Where the lead of a model-car servo leaves its case, something must keep water out and protect the lead from the edge. Datum: the lead's axis in the wall's outer face; y outward, z up.

- Opening: 6 mm wide, 3 mm high, lower corners rounded 0.5 mm, in a wall 1.7 mm thick. It is open at the top until the next case layer closes it: with a lip 0.35 mm thick at z = 1.65, and behind that lip at z = 1.95.
- Lead: three bonded cores of 1.4 mm side by side, with webs 0.7 mm thick.
- Behind y = -1.1 a spigot runs along the wall up to z = 1.95. An O-ring of 0.6 mm cord lies round it on the wall's top, at z = 1.5, and seals the seam. The opening interrupts the spigot and the wall's top; both must be carried across.
- A circuit board ends at y = -3.2, its top at z = -0.45. It rests on foam and has to be held down.
- Outside, stay within 10 mm width and 6 mm from the wall.
- Splashes, mud, and a lead that is bent and tugged.
- 20,000 a year.

NBR rubber, moulded round a blade that leaves the lead's exact section, seals both the wall and the cores.

The neck is 0.18 mm larger than the opening on each side. Pushed in and shut from above, it is squeezed against the wall and grips the lead. Lips 0.9 mm thick on both faces of the wall keep it from sliding in or out.

A rib on the inner side rises to z = 2.05, just above the interrupted spigot, so the case layer above presses on it and closes the gap. The O-ring crosses the opening on the neck's top, with this rib behind it.

Two cheeks reach inward to y = -4.2, which puts them 1 mm over the board's end. Their undersides lie 0.1 mm lower than the board's top, so they press it lightly onto its foam with no screw.

Outside, a rounded tail 4 mm long spreads the bend of the lead. It ends 4.9 mm from the wall, inside the 6 mm allowed.

CAD program (CadQuery, mm):

```python
"""Grommet. The origin lies on the lead's axis in the wall's outer face; the tail points to +y."""

import cadquery as cq

BASE_H = 5
MIDDLE_H = 22.3
FIT = 0.1  # overlap of the rib with the case layer above and of the cheeks with the board; also the cheeks' inset from the lips' ends
LEAD_IN = 0.3
GLAND_H = 0.45
SEAM_GAP = 0.15
SPIGOT_INSET = 1.1
SEAT_H = 0.4
BASE_WALL = 1.7
EDGE_R = 0.4
MOTOR_L = 24
BOARD_T = 0.8
CORE_D = 1.4
GROMMET_W, GROMMET_H, GROMMET_LIP, GROMMET_LIP_T, GROMMET_TAIL, GROMMET_R = 6, 3, 0.8, 0.9, 4, 0.5  # as it sits in its notch
GROMMET_SQUEEZE, RIBBON_WEB = 0.18, 0.7  # moulded so much larger a side, so that it seals and grips the lead
CHEEK_W, CHEEK_L = 1.3, 1.6  # on the grommet, which hold the board's end down on its foam
MIDDLE_Z = BASE_H + SEAM_GAP
DECK_Z = MIDDLE_Z + MIDDLE_H - SEAT_H
BOARD_Z = DECK_Z - MOTOR_L - BOARD_T
LEAD_Z = BASE_H - GROMMET_H / 2


def ribbon_section():
    """The lead's three bonded cores, across y."""
    return (
        cq.Sketch()
        .rect(2 * CORE_D, RIBBON_WEB)
        .push([(-CORE_D, 0), (0, 0), (CORE_D, 0)])
        .circle(CORE_D / 2)
        .reset()
        .clean()
    )


def lip(y):
    """A lip that reaches from y inwards."""
    return (
        cq.Workplane("XZ", origin=(0, y, (GROMMET_SQUEEZE - GROMMET_LIP) / 2))
        .rect(GROMMET_W + 2 * GROMMET_LIP, GROMMET_H + GROMMET_LIP + GROMMET_SQUEEZE)
        .extrude(GROMMET_LIP_T)
        .edges("|Y")
        .fillet(GROMMET_R)
    )


cheek_z = BOARD_Z + BOARD_T - FIT - LEAD_Z
cheek_x = (GROMMET_W + 2 * GROMMET_LIP - CHEEK_W) / 2 - FIT
inner_y = -BASE_WALL - GROMMET_LIP_T

# this rib carries the wall's spigot across the opening
rib = cq.Workplane("XY", origin=(0, inner_y, 0)).box(
    GROMMET_W + 2 * GROMMET_SQUEEZE,
    BASE_WALL + GROMMET_LIP_T - SPIGOT_INSET,
    GROMMET_H / 2 + GLAND_H + FIT,
    centered=(True, False, False),
)
cheeks = (
    cq.Workplane("XY", origin=(0, inner_y - CHEEK_L, cheek_z))
    .pushPoints([(-cheek_x, 0), (cheek_x, 0)])
    .box(CHEEK_W, CHEEK_L, GROMMET_H / 2 - LEAD_IN - cheek_z, centered=(True, False, False))
)
tail = (
    cq.Workplane("XZ", origin=(0, GROMMET_LIP_T, 0))
    .slot2D(GROMMET_W, GROMMET_H)
    .extrude(-GROMMET_TAIL)
    .faces(">Y")
    .edges()
    .fillet(EDGE_R)
)
lead = cq.Workplane("XZ").placeSketch(ribbon_section()).extrude(2 * GROMMET_TAIL, both=True)

result = (
    cq.Workplane("XZ")
    .rect(GROMMET_W + 2 * GROMMET_SQUEEZE, GROMMET_H + 2 * GROMMET_SQUEEZE)
    .extrude(BASE_WALL)
    .edges("|Y")
    .fillet(GROMMET_R + GROMMET_SQUEEZE)
    .union(lip(GROMMET_LIP_T))
    .union(lip(-BASE_WALL))
    .union(rib)
    .union(cheeks)
    .union(tail)
    .cut(lead)
)
```
